The rear rubber blade of our scrubber's squeegee is clamped against a steel wall. You design the outer strip that does the clamping.

Blade: 4 mm thick, 56 mm high, curved, with an outer radius of 560 mm. It ends 44.3° either side of the centre line. Seven M4 screws pass through it at half height, one on the centre line and the rest every 14.1° to both sides, into the wall on the inner face. When the lower edge is worn, a mechanic turns the blade over and refits the same strip.

The blade presses on the floor with about 50 N and drags with half of that. Its ends pass close to walls, and no metal may reach them. Dirty water and detergent. Build rate: 100 a year.

The strip has to spread seven screws over a long soft edge. They stand 560 mm × 14.1° = 138 mm apart, so washers alone would let the rubber gape between them.

I use stainless 304, 1.5 mm thick, because it lies bare in dirty water. It is laser-cut flat with its holes, then rolled to an inner radius of 560 mm, so it lies on the rubber without being forced.

It is 18 mm high and centred on the screws, from 19 to 37 mm. That leaves 19 mm of free rubber at either edge, so the blade bends alike after it is turned over. The holes are 4.5 mm for M4. Each end stops about 8 mm short of the rubber, which keeps steel off the walls. The edges are broken by 0.3 mm, since the mechanic handles the strip at every blade change.

The part in CadQuery (millimetres):

```python
"""Rear strap."""

import math
import cadquery as cq

EDGE_BREAK = 0.3  # of the cut edges that a hand meets on sheet too long to tumble
BLADE_T = 4
STRAP_T = 1.5
BLADE_SCREW_Z = 28
BLADE_HALF = 390
STRAP_HIGH = 18
REAR_BLADE = (508, 556)
BLADE_OVER = 8


def arc_strip(radius, t, start, end, low, high):
    """A strip t thick outside that radius, between two angles."""
    spot = lambda r, a: (r * math.cos(math.radians(a)), r * math.sin(math.radians(a)))
    middle = (start + end) / 2
    return (
        cq.Workplane("XY", origin=(0, 0, low))
        .moveTo(*spot(radius, start))
        .threePointArc(spot(radius, middle), spot(radius, end))
        .lineTo(*spot(radius + t, end))
        .threePointArc(spot(radius + t, middle), spot(radius + t, start))
        .close()
        .extrude(high - low)
    )


def blade_arc(blade):
    return math.degrees(math.asin(BLADE_HALF / (blade[1] + BLADE_T / 2)))


def blade_screws(blade):
    """Seven directions from the centre of the blade's arc."""
    return [(blade_arc(blade) - 2) * k / 3 for k in range(-3, 4)]


def blade_layer(blade, out, t, low, high, hole):
    """One rolled strip of a blade's stack, about the centre of its arc: the rubber at out = 0, and shorter steel on both sides of it."""
    arc = blade_arc(blade) - math.degrees(BLADE_OVER / blade[1]) * bool(out)
    layer = arc_strip(blade[1] + out, t, -arc, arc, low, high)
    drill = cq.Workplane("YZ", origin=(blade[1] - 10, 0, BLADE_SCREW_Z)).circle(hole / 2).extrude(24)
    for angle in blade_screws(blade):
        layer = layer.cut(drill.rotate((0, 0, 0), (0, 0, 1), angle))
    return layer


result = (
    blade_layer(REAR_BLADE, BLADE_T, STRAP_T, BLADE_SCREW_Z - STRAP_HIGH / 2, BLADE_SCREW_Z + STRAP_HIGH / 2, 4.5)
    .edges("|Z or %CIRCLE")
    .chamfer(EDGE_BREAK)
)
```
